All cables of a robot arm enter through a box at the back of its cast iron base. This part closes the box and carries the sockets. Datum: the middle of the box's face, seen from outside, x to the right and y up.

- The face is 140 x 112 mm, with an opening of 114 x 86 mm and a rubber gasket.
- M4 threads in the box lie at x = -63, 0 and 63, y = ±49.
- Power socket: a 65 x 35 mm cut-out centred at (0, -16), and four M4 screws on 83 x 32 mm about the same point, driven from outside.
- Two round sockets with M16 threads, at (42, 27) and (-38, 27), are held by nuts.
- An earthing point on the back at (2, 27) must not pierce the part.
- Sealing is IP67, and the part must conduct to earth.
- 1,500 a year.

A flat plate covers the box, and steel lets an earth stud be welded to its back. That keeps the wall shut at (2, 27), so I leave this place blank. The plate is laser cut from S235.

Its thickness of 4.76 mm comes from the power socket's screws. They are driven from outside into the plate's own threads, which saves four nuts inside. The plate has room for nearly seven turns of M4. The same thickness keeps it stiff between the six edge screws, so that the gasket is pressed evenly.

The outline follows the box, 140 x 112 mm with 6 mm corners. Edge holes are 4.5 mm. The round sockets pass through 16.2 mm holes, close to their M16 threads, so that their flanges cover the gap.

The model, in CadQuery:

```python
"""Connector panel."""

import cadquery as cq

CLEAR = {2.5: 2.9, 3: 3.4, 4: 4.5, 5: 5.5, 6: 6.6, 8: 9, 10: 11, 12: 13.5, 16: 18}
BOX_W = 140
BOX_H = 112
PANEL_T = 4.76
PANEL_SCREWS = [(x, y) for x in (-63, 0, 63) for y in (-49, 49)]
POWER_AT = (0, -16)
SIGNAL_AT = (42, 27)
FEEDBACK_AT = (-38, 27)
POWER_CUTOUT = (65, 35)
POWER_PITCH = (83, 32)


def power_screws():
    return [(POWER_AT[0] + i * POWER_PITCH[0] / 2, POWER_AT[1] + k * POWER_PITCH[1] / 2) for i in (-1, 1) for k in (-1, 1)]


power_cutout = (
    cq.Workplane("XY")
    .center(*POWER_AT)
    .rect(*POWER_CUTOUT)
    .extrude(PANEL_T)
    .edges("|Z")
    .fillet(2)
)

panel = (
    cq.Workplane("XY")
    .rect(BOX_W, BOX_H)
    .extrude(PANEL_T)
    .edges("|Z")
    .fillet(6)
    .cut(power_cutout)
)
panel = (
    panel.faces(">Z")
    .workplane(origin=(0, 0, PANEL_T))
    .pushPoints(PANEL_SCREWS)
    .hole(CLEAR[4])
    .pushPoints(power_screws())
    .hole(4)
    .pushPoints([SIGNAL_AT, FEEDBACK_AT])
    .hole(16.2)
)

result = panel
```
